Between a vacuum lifter's head and its yoke there is a joint that is swung by hand, unloaded, and then locked by a second pin 50 mm away; the part wanted is its hinge pin. Two 10 mm lever plates with 25 mm holes lie inside two 10 mm knuckle plates, with 1 mm between neighbours and 80 mm over the outer faces, and the right-hand outer plate has a tapped M6 hole 19.5 mm from the hinge axis to stop rotation. A 250 kg pane held upright loads the pin with about 21 kN; 150 are needed a year.

The lock pin is only 50 mm from the hinge, so the pane's moment multiplies to 21 kN here, far above its weight.

Half of that crosses each side, from a knuckle plate to the lever plate 11 mm further in, centre to centre. The bending is 10.5 kN × 11 mm = 116 N m. On a 25 mm pin that is 75 MPa, and each plate bears 10,500 / (25 × 10) = 42 MPa. I turn it from 42CrMo4 and zinc plate it.

The shank is 24.95 mm for a free fit. A head 52 mm wide and 5 mm thick reaches over the M6 hole, and a 6.6 mm hole in it takes the screw. The pin then stays still in the knuckle plates and turns only in the lever.

A circlip groove starts 80.8 mm from the head, which allows 0.8 mm for the welded width. The end has a 1 mm chamfer for fitting.

CAD program (build123d, mm):

```python
"""Knuckle pin."""

from build123d import *

PLATE = 10
RUNNING = 0.05
END_FLOAT = 0.8
CLEAR = {3: 3.4, 4: 4.5, 5: 5.5, 6: 6.6, 8: 9, 10: 11, 12: 13.5}  # ISO 273 medium
CIRCLIPS = {20: (19, 1.2, 2.6, 4, 4, 3.6), 25: (23.9, 1.2, 3, 4.4, 4, 4.2), 35: (33, 1.5, 3.9, 5.6, 5, 5)}  # DIN 471: groove, thickness, back, lug, its width, gap
FORK = 38
TILT_D = 25
FLAG_D, FLAG_T, FLAG_SCREW = 52, 5, 19.5  # the pin's head: diameter, thickness, and its screw hole's distance from the axis
KNUCKLE_IN = FORK / 2 + PLATE + 1
Z = Vector(0, 0, 1)
LOW = (Align.CENTER, Align.CENTER, Align.MIN)


def toward(at, way, across=None):
    """The place that stands at a point with its z along a way."""
    return Plane(Vector(at), x_dir=across, z_dir=Vector(way)).location


def boss(at, way, d, length, mode=Mode.ADD):
    with Locations(toward(at, way)):
        Cylinder(d / 2, length, align=LOW, mode=mode)


def bore(at, way, d, depth):
    boss(at, way, d, depth, Mode.SUBTRACT)


def shaft(d, z0, z1):
    boss((0, 0, z0), Z, d, z1 - z0)


def rims(part, *circles):
    """The round edges given as (diameter, z)."""
    return [e for e in part.edges().filter_by(GeomType.CIRCLE) for d, z in circles if abs(e.radius - d / 2) < 1e-3 and abs(e.arc_center.Z - z) < 1e-3]


def lead_in(part, size, *circles):
    chamfer(rims(part, *circles), size)


def circlip_groove(d, z, way=1):
    """A DIN 471 groove that starts at z."""
    groove, thick = CIRCLIPS[d][:2]
    boss((0, 0, z), Z * way, d + 1, thick + 0.1, Mode.SUBTRACT)
    boss((0, 0, z), Z * way, groove, thick + 0.1)


KNUCKLE_GRIP = 2 * (KNUCKLE_IN + PLATE)
d = TILT_D
grip = KNUCKLE_GRIP

end = grip + 5.5
with BuildPart() as pin:
    shaft(FLAG_D, -FLAG_T, 0)
    shaft(d - RUNNING, 0, end)
    lead_in(pin, 0.5, (FLAG_D, -FLAG_T))
    lead_in(pin, 1, (d - RUNNING, end))
    circlip_groove(d, grip + END_FLOAT)
    bore((FLAG_SCREW, 0, 0), -Z, CLEAR[6], FLAG_T)

result = pin.part
```
